Please design a small rain roof over the battery charger on the front of a steel mast. It also carries the key switch and the warning beacon.

Datum: the mast's front face, on its centreline, at the roof's top. The face is 114.3 wide, 89 of it flat. The mast leans 16° back, so a roof square to its face falls towards it; heights here are measured along the face. The charger below is 150 wide and stands 69 out; its foot starts 57 below the datum, and its body ends 257 below.

Both units stand on top, centred 66 out from the face. The key switch sits 32 to the left, seen from behind the mast, with two M4 screws 74 apart in line with the roof's depth and two 10 mm cables coming up side by side through its middle. The beacon sits 58 to the right, with M4 screws 62 apart the same way and one 4 mm cable. Someone will lean on the front edge, so allow 300 N. 150 a year.

The roof is one piece of 4.76 mm S235 sheet, laser-cut and bent into a shallow channel, then welded to the mast by its rear edge.

At 170 wide it covers the charger by 10 mm a side, and at 145 deep it reaches 76 mm past its front. The leaning mast asks for that: from the sheet's lower edge to the charger's end is 252 mm, over which straight rain comes 252 × tan 16° = 72 mm nearer the mast, which leaves 4 mm. A roof 130 mm deep would let it wet the lowest 40 mm of the charger's front. The two edges hang down 30 mm to keep slanting rain off and to stiffen the sheet. They end 27 mm above the charger.

The thickness serves two purposes. An M4 thread holds directly in it, so no nuts are needed underneath. And 300 N on the front edge bends the seam by 43.5 Nm, which on 89 × 4.76 mm is 129 MPa, 55% of yield. The switch's 26 mm hole passes both cables side by side; the beacon's is 13 mm. If the switch's two cables chafe through on the steel, they bridge the key switch. So the edges of both holes are rounded by 1 mm, above and below, and each cable gets a tight rubber sleeve 1 mm thick where it passes, which makes the switch's pair 24 mm wide in the 26 mm hole. A grommet's lip would keep the units from sitting flat.

The model, in FreeCAD:

```python
"""Charger roof."""

import FreeCAD as App
import Part
from FreeCAD import Vector

T5 = 4.76
ROOF = (170, 145)
SMALL_HOLE_D = 13
EARS = {"isolator": 74, "beacon": 62}  # between the two screws of each unit

Z = Vector(0, 0, 1)
SIDES = (-1, 1)


def rounded_block(width, length, legs, level, radius):
    """A block from the leg ends to a level, with its two long edges there rounded."""
    block = Part.makeBox(width, length, abs(level - legs), Vector(-width / 2, 0, min(level, legs)))
    edges = [e for e in block.Edges
             if abs(e.CenterOfMass.z - level) < 1e-5 and abs(e.CenterOfMass.x) > width / 4]
    return block.makeFillet(radius, edges)


def channel(width, legs, thickness, length):
    """A bent U, by its outside sizes; negative legs hang down."""
    r = 1.75 * thickness
    level = thickness if legs > 0 else -thickness
    outside = rounded_block(width, length, legs, 0, r + thickness / 2)
    inside = rounded_block(width - 2 * thickness, length, legs, level, r - thickness / 2)
    return outside.cut(inside)


def ears(unit, middle=(0, 0)):
    """The two screw holes of a bought unit."""
    return [(middle[0], middle[1] + s * EARS[unit] / 2) for s in SIDES]


def drill(d, depth, at, way):
    return Part.makeCylinder(d / 2, depth, at, way)


def roof_units():
    return {"isolator": (-32, 66), "beacon": (58, 66)}


p = channel(ROOF[0], -30, T5, ROOF[1])
for name, middle in roof_units().items():
    p = p.cut(drill(26 if name == "isolator" else SMALL_HOLE_D, T5, Vector(*middle, 0), -Z))
    for x, y in ears(name, middle):
        p = p.cut(drill(4, T5, Vector(x, y, 0), -Z))
rims = [e for e in p.Edges if isinstance(e.Curve, Part.Circle) and e.isClosed() and e.Curve.Radius > 5]
p = p.makeFillet(1, rims)  # both cable holes, against chafing

result = p
Part.show(result)
```
